Users bolt their samples to this part, the moving table of a small stage: 20 N, or a 0.4 N m tilt. Take the centre of its flat top as datum, X along travel, Z up, table at mid-travel, mm. Users' M1 screws enter 1.5 at most, on a 12 square and on 19×12. A slider, 13.3×3.6, meets the table at Z −1.5, centred on (1.75, 4), with M1.6 threads at X −1 and 7. A friction clamp's block, 3.4 along X by 2.5, sits at (1.8, −2.5), top at Z −0.8, and pushes with up to 7 N. Travel is 5 each way, ended by base faces at X −4 and 9.1, spanning Y −0.3 to 0.5 and Z −3.5 to −2.4. Fixed parts rise to Z −1.7 over guide and drive, and to −3.5 beyond Y −6.6. From X 3.4 on, between Y −5.8 and −4.6, the base stays down at Z −5.5. Lab air, 400 a year.

A 1.5 mm plate of 6061 gives the M1 screws their full depth, six turns of thread, and keeps the moving part light. It is milled from both sides and anodised. The 16 threads go right through and include both patterns.

Two countersinks take M1.6 screws into the slider, sunk 0.15 mm so that the heads stay below the user's face.

The clamp's block is bonded in a pocket 0.7 mm deep, 0.04 mm larger than the block each way. A cutter leaves round corners, so each corner has a 1 mm relief and the square block seats fully. That leaves 0.8 mm of plate above.

The stop dog runs from X 1 to 4.1. With 5 mm of travel each way its ends meet the faces at −4 and 9.1. It ends at Z −3.2, 0.3 mm above the base between them. The −Y side carries a 0.8 mm skirt and, at the +X end, a small ribbed lug.

The model, in build123d:

```python
"""Carriage. X and Y count from the centre of the flat top, but Z = 0 lies 7 mm below it."""

from build123d import *

LENGTH, WIDTH, HEIGHT = 22, 15, 7
PLATE = 1.5
CORNER_R = 1
BLEND_R = 0.2
END, SIDE, CEILING = LENGTH / 2, WIDTH / 2, HEIGHT - PLATE
TRAVEL = 10
M1 = 1
GRID = 6
INNER_X = 3.5
CORNER_X = 9.5
MOUNT_D, MOUNT_MOUTH, MOUTH_ANGLE = 1.2, 1.5, 118
ROW_X = (-CORNER_X, -GRID, -INNER_X, 0, INNER_X, GRID, CORNER_X)
LOAD_HOLES = [(x, y) for y in (-GRID, GRID) for x in ROW_X] + [(GRID, 0), (-GRID, 0)]
GUIDE_Y = 4
HEAD_D = 3
HEAD_RIM = 0.3
SCREW_X, SCREW_HOLE_D, SINK_D, SINK_DEPTH = (-1, 7), 1.8, 3.1, 0.15
SINK_RIM = SINK_DEPTH + HEAD_RIM - (SINK_D - HEAD_D) / 2
TOP_SCREWS = [(x, GUIDE_Y) for x in SCREW_X]
DRIVE_Y = -2.5
GLUE = 0.04
ROD_D = 1.5
POST_X = 9.1
CLAMP_X, CLAMP_L = 1.8, 3.4
PAD_T = 0.35
LEAF_T = 0.15
HOLDER_TOP = 6.2
PAD_BACK = ROD_D / 2 + PAD_T
LEAF_BACK = PAD_BACK + LEAF_T
TOP_CHAMFER = 0.4
SKIRT_L, SKIRT_T, SKIRT_FOOT = 19.8, 0.8, 3.8
LUG_T, LUG_Y, LUG_FOOT = 0.8, (-5.8, -4.6), 2.3
DOG_Y, STEP_X = (-0.5, 0.3), -4
POCKET_R, RELIEF_D, RELIEF_INSET = 0.55, 1, 0.3
RIB_X, RIB_Y, RIB_FOOT, RIB_R = (8.4, 9.8), -5.3, 2.8, 0.6


def patch(xs, ys, radius=BLEND_R):
    """A rectangle from xs[0] to xs[1] and ys[0] to ys[1], with round corners."""
    with BuildSketch(mode=Mode.PRIVATE) as plan:
        with Locations((xs[0], ys[0])):
            Rectangle(xs[1] - xs[0], ys[1] - ys[0], align=Align.MIN)
        if radius:
            fillet(plan.vertices(), radius)
    return plan.sketch


def about(middle, size):
    return middle - size / 2, middle + size / 2


def rib_plan():
    """The rib that backs the carriage's lug, clear of the corner thread."""
    with BuildSketch(mode=Mode.PRIVATE) as plan:
        Polygon((END - LUG_T, LUG_Y[0]), (END, LUG_Y[0]), (END, LUG_Y[1]), (RIB_X[0], LUG_Y[1]), (RIB_X[0], RIB_Y),
                (RIB_X[1], RIB_Y), align=None)
        hollow = (RIB_X[1], RIB_Y, 0)
        fillet(plan.vertices().sort_by_distance(hollow)[1:], BLEND_R)
        fillet(plan.vertices().sort_by_distance(hollow)[0], RIB_R)
    return plan.sketch


OUTLINE = patch((-END, END), (-SIDE, SIDE), CORNER_R)
RIB = rib_plan()
SKIRT = patch(about(0, SKIRT_L), (-SIDE, SKIRT_T - SIDE))
LUG = patch((END - LUG_T, END), LUG_Y)
DOG = patch((STEP_X + TRAVEL / 2, POST_X - TRAVEL / 2), DOG_Y)
POCKET_L, POCKET_W = CLAMP_L + GLUE, 2 * LEAF_BACK + GLUE
POCKET = patch(about(CLAMP_X, POCKET_L), about(DRIVE_Y, POCKET_W), POCKET_R)
RELIEFS = [(x, y) for x in about(CLAMP_X, POCKET_L - 2 * RELIEF_INSET) for y in about(DRIVE_Y, POCKET_W - 2 * RELIEF_INSET)]


def screw_seat():
    """The sunk countersink of a guide screw, from a face at z = 0 down through the plate."""
    with BuildPart(mode=Mode.PRIVATE) as seat:
        with BuildSketch(Plane.XZ):
            Polygon((0, 0), (0, -PLATE), (SCREW_HOLE_D / 2, -PLATE),
                    (SCREW_HOLE_D / 2, -SINK_RIM - (SINK_D - SCREW_HOLE_D) / 2),
                    (SINK_D / 2, -SINK_RIM), (SINK_D / 2, 0), align=None)
        revolve(axis=Axis.Z)
    return seat.part


with BuildPart() as carriage:
    with BuildSketch(Plane.XY.offset(CEILING)):
        add(OUTLINE)
    extrude(amount=PLATE)
    chamfer(carriage.edges().group_by(Axis.Z)[-1], TOP_CHAMFER)
    for plan, foot in ((SKIRT, SKIRT_FOOT), (RIB, RIB_FOOT), (LUG, LUG_FOOT), (DOG, SKIRT_FOOT)):
        with BuildSketch(Plane.XY.offset(foot)):
            add(plan)
        extrude(amount=CEILING - foot)
    with BuildSketch(Plane.XY.offset(CEILING)):  # for the clamp's block
        add(POCKET)
        with Locations(RELIEFS):
            Circle(RELIEF_D / 2)
    extrude(amount=HOLDER_TOP - CEILING, mode=Mode.SUBTRACT)
    with Locations(Plane.XY.offset(HEIGHT)):
        CounterSinkHole(MOUNT_D / 2, MOUNT_MOUTH / 2, counter_sink_angle=MOUTH_ANGLE)
        with Locations(LOAD_HOLES):
            Hole(M1 / 2)
        with Locations(TOP_SCREWS):
            add(screw_seat(), mode=Mode.SUBTRACT)

result = carriage.part
```
